A transformer's laminated core must be tied to earth, or it charges up beside the high-voltage coils, and at one point only, or current circulates through core and ties. The earthed point is an M10 bolt with a 20 mm washer, standing on an insulating board that ends 25 mm from the bolt on the core's side. The core offers an upright steel face 71 mm from the bolt, exposed from 10 to 20 mm below the board's top. The joint sits in hot oil, shakes at 100 Hz and carries only stray current; 300 a year.

With almost no current to carry, the strap can be as thin as handling allows, and thin foil also gives way when core and clamp shake differently. It is 0.3 mm copper, 24 mm wide, with an 11 mm hole for the bolt and 12 mm of foil beyond the hole's centre, so the 20 mm washer bears fully.

From the bolt it runs flat across the board and the open gap, then turns down once, at an inside radius of 1 mm, against the core's face. The tail ends 19 mm below the board's top, 1 mm short of the step beneath. About 9 × 24 mm then lies on the steel for soldering. Core sheet has an insulating coat that solder doesn't wet, so this patch of the face is ground bright first.

The blank is laser-cut and bent over a mandrel. Tin plating helps the solder to take.

CAD program (OpenSCAD, mm):

```openscad
// Core earth strap.

$fn = 96;

CLEAR = 11;     // clearance hole for M10
PACKET_Y = 17;
TIE_Y = 88;
FOIL_T = 0.3;
CLEAT_T = 20;

WIDTH = 24;
END_Y = 12;
BEND_R = 1;     // inside radius of the bend
y = PACKET_Y - TIE_Y;

eps = 0.1;

function arc(centre, r, from, to, steps = $fn / 4) =
    [for (i = [0 : steps])
        let (a = from + (to - from) * i / steps)
        centre + r * [cos(a), sin(a)]];

// The section of the bent sheet, with its top at z = t.
module folded(t, r) {
    centre = [y + r + t, -r];
    polygon(concat(
        [[END_Y, t]],
        arc(centre, r + t, 90, 180),
        [[y, 1 - CLEAT_T], [y + t, 1 - CLEAT_T]],
        arc(centre, r, 180, 90),
        [[END_Y, 0]]
    ));
}

difference() {
    rotate([90, 0, 90])
        linear_extrude(height = WIDTH, center = true)
            folded(FOIL_T, BEND_R);

    translate([0, 0, -eps])
        cylinder(d = CLEAR, h = FOIL_T + 2 * eps);
}
```
